- Job: hold a short-stroke air cylinder and two linear bushings on a robot tool's boom, so that a suction plate moves straight.
- Datum: the boom's centre line, at the cylinder's axis.
- Boom: profile 60 mm tall, with two slots 15 mm above and below the datum for M6 slot nuts.
- Guide rods: 12.7 mm, 72 mm above and below the datum, fixed to each other at both ends by M6 screws in 6.6 mm holes.
- Bushings: 22.225 mm outside. Flanges are 45.4 x 26.2 mm on the rear, each with two M4 screws, 16.7 mm above and below the rod.
- Cylinder: 45 mm square, on the rear, with four M5 screws on a 34 mm square that reach 8 mm past its base.
- Loads: 482 N along the rods, 14 N m of tilt from the suction plate.
- Quantity: 12 a year.

The rods are tied together at both ends. Their end screws have 0.3 mm of play each way, so the rods are set to the bushings' spacing before these are tightened, but they bind unless the bushings are parallel. One plate therefore carries both seats, and they are bored to 22.225 mm in one set-up, 144 mm apart. The rest of the outline is laser cut.

The stock is 9.53 mm 6061-T6. It takes the 8 mm reach of the M5 cylinder screws in full thread and gives the bushings about 9 mm of seat.

The middle is 84 mm wide, because the four M6 screws to the boom must pass outside the cylinder. At 32 mm from the axis, their 10 mm heads clear the cylinder's side by 4.5 mm. Above and below, the plate narrows to 32 mm, enough for the 26.2 mm flanges. It ends 96.7 mm from the centre, 2 mm past them.

CAD program (build123d, mm):

```python
"""Guide plate: x runs along the boom and y up from its centre line; z = 0 is the face on the boom, and z points to the rear."""

from functools import cache
from build123d import *

Z = Vector(0, 0, 1)
BOTH = (-1, 1)  # minus side, plus side
CLEARANCE = {3: 3.4, 4: 4.5, 5: 5.5, 6: 6.6, 8: 9}
LEAD_IN = 0.5
BAR_T = 9.53
PROFILE = 30
GUIDE_Z = 72
BALL_BUSH_D = 22.225
BALL_BUSH_SCREW = 16.7
GUIDE_PLATE_W = 32
GUIDE_SCREW_X = 32
PUSHER_SCREW = 17


def square(half):
    return [(a * half, b * half) for a in BOTH for b in BOTH]


def outline(corners, plane=Plane.XY):
    """A polygon of (u, v); a third number rounds that corner."""
    with BuildSketch(plane) as sketch:
        Polygon(*[c[:2] for c in corners], align=None)
        for u, v, *radius in corners:
            if radius:
                fillet(sketch.vertices().sort_by_distance((u, v, 0))[0], radius[0])
    return sketch.sketch


class Drilled(BasePartObject):
    """A stepped hole down from z = 0, as (diameter, depth) along its wall."""

    def __init__(self, *wall):
        points = [(0, 0), *wall] + ([(0, wall[-1][1])] if wall[-1][0] else [])
        face = Face(Wire.make_polygon([(d / 2, 0, -depth) for d, depth in points]))
        super().__init__(Solid.revolve(face, 360, Axis.Z), mode=Mode.SUBTRACT)


def through(d, length):
    Drilled((d, 0), (d, length))


def seat(d, depth):
    """A reamed or bored hole with its lead-in."""
    Drilled((d + 2 * LEAD_IN, 0), (d, LEAD_IN), (d, depth))


BOOM_CORES = (-PROFILE / 2, PROFILE / 2)
GUIDE_SCREWS = [(s * GUIDE_SCREW_X, z) for s in BOTH for z in BOOM_CORES]


@cache
def make_guide_plate():
    wide, narrow, end = GUIDE_SCREW_X + 10, GUIDE_PLATE_W / 2, GUIDE_Z + BALL_BUSH_SCREW + 8
    half = [(wide, -PROFILE, 4), (wide, PROFILE, 4), (narrow, PROFILE + 10, 6), (narrow, end, 12), (-narrow, end, 12), (-narrow, PROFILE + 10, 6)]
    with BuildPart() as plate:
        extrude(outline(half + [(-x, -y, r) for x, y, r in half]), BAR_T, Z)
        with Locations(*[(0, s * GUIDE_Z, BAR_T) for s in BOTH]):
            seat(BALL_BUSH_D, BAR_T)
        with Locations(*[(0, s * GUIDE_Z + k * BALL_BUSH_SCREW, BAR_T) for s in BOTH for k in BOTH]):
            through(4, BAR_T)
        with Locations(*[(x, y, BAR_T) for x, y in square(PUSHER_SCREW)]):
            through(5, BAR_T)
        with Locations(*[(x, y, BAR_T) for x, y in GUIDE_SCREWS]):
            through(CLEARANCE[6], BAR_T)
    return plate.part


result = make_guide_plate()
```
